A backlash-free coupling joins a stepper motor to a lead screw through two thin spring discs. Design the hub that fixes a disc to its shaft; the same hub serves both ends. Heights are from the hub's shaft-side face.

- Shaft: 6.33 mm in diameter, plain, reaching up to 9.5 mm into the hub.
- Disc: 35 mm in diameter and 0.2 mm thick, lying at 10.5 mm. Two M3 screws, 26 mm apart, join it to the hub; elsewhere it must be free to flex.
- At 90° to these, also 26 mm apart, two other screw heads hang 2.15 mm below the disc. They are 5.7 mm in diameter on 6 mm washers.
- The hub turns in a 41 mm bore and is tightened from the side, through a window.
- Torque up to 0.6 N m in both directions, 300 rpm.
- Two per product, 4,000 a year.

Torque reverses at every correction, so a set screw on a plain shaft would work loose. I slit the hub and clamp it. A 0.8 mm slit runs from the 6.35 mm bore to the outside, and an M2.5 screw crosses it 6.3 mm from the axis, reached from the side. With 1 kN in the screw and friction of 0.15, the two halves hold 2 × 0.15 × 1000 × 0.00317 = 0.95 N m.

It is milled from 6061 aluminium. The body is 20 mm in diameter and 9.5 mm high, with two lobes reaching out to the M3 threads, 33 mm overall. Pads on the lobes rise 1 mm further, so the disc touches only there and flexes freely between.

The other two screw heads hang beside the body, only 0.15 mm from its 20 mm diameter. A 30° bevel on each side cuts the top edge away and gives them room.

The part in CadQuery (millimetres):

```python
"""Hub."""

import math

import cadquery as cq

M2_5_CLEAR = 2.7
SHAFT_D = 6.35  # as on a NEMA 23 motor
COUPLING_PCD = 26
HUB_D, HUB_H, LOBE_D, LOBE_H, HUB_R = 20, 9.5, 7, 1, 3.5
BEVEL_FROM, BEVEL_ANGLE = 5, 30
SLIT_W, CLAMP_Y, CLAMP_Z, CLAMP_SEAT, CLAMP_SINK = 0.8, 6.3, 4, 3.5, 5


def clamp_bore(d, x0, x1):
    """A round cutter along the clamp screw, between two x positions."""
    return cq.Workplane("YZ", origin=(x0, -CLAMP_Y, CLAMP_Z)).circle(d / 2).extrude(x1 - x0)


hub = (
    cq.Workplane("XY")
    .circle(HUB_D / 2)
    .extrude(HUB_H)
    .union(cq.Workplane("XY").slot2D(COUPLING_PCD + LOBE_D, LOBE_D).extrude(HUB_H))
    .edges("|Z")
    .filter(lambda e: abs(e.Center().x) < HUB_D / 2)
    .fillet(HUB_R)
)

# the bevels clear the two other screw heads, at 90° to the lobes
bevel_drop = (HUB_D - BEVEL_FROM) * math.tan(math.radians(BEVEL_ANGLE))
bevel = (
    cq.Workplane("YZ")
    .polyline([(BEVEL_FROM, HUB_H), (HUB_D, HUB_H - bevel_drop), (HUB_D, HUB_H)])
    .close()
    .extrude(HUB_D, both=True)
)
hub = hub.cut(bevel).cut(bevel.mirror("XZ"))

lobes = (
    cq.Workplane("XY", origin=(0, 0, HUB_H))
    .rarray(COUPLING_PCD, 1, 2, 1)
    .circle(LOBE_D / 2)
    .extrude(LOBE_H)
)
lobe_holes = (
    cq.Workplane("XY")
    .rarray(COUPLING_PCD, 1, 2, 1)
    .circle(3 / 2)
    .extrude(HUB_H + LOBE_H)
)
shaft = cq.Workplane("XY").circle(SHAFT_D / 2).extrude(HUB_H)  # NEMA 23 shaft
slit = (
    cq.Workplane("XY")
    .box(SLIT_W, HUB_D, HUB_H, centered=(True, False, False))
    .translate((0, -HUB_D, 0))
)

result = (
    hub.union(lobes)
    .cut(lobe_holes)
    .cut(shaft)
    .cut(slit)
    .cut(clamp_bore(2.5, -HUB_D, 0))
    .cut(clamp_bore(M2_5_CLEAR, 0, CLAMP_SEAT))
    .cut(clamp_bore(CLAMP_SINK, CLAMP_SEAT, HUB_D))
)
```
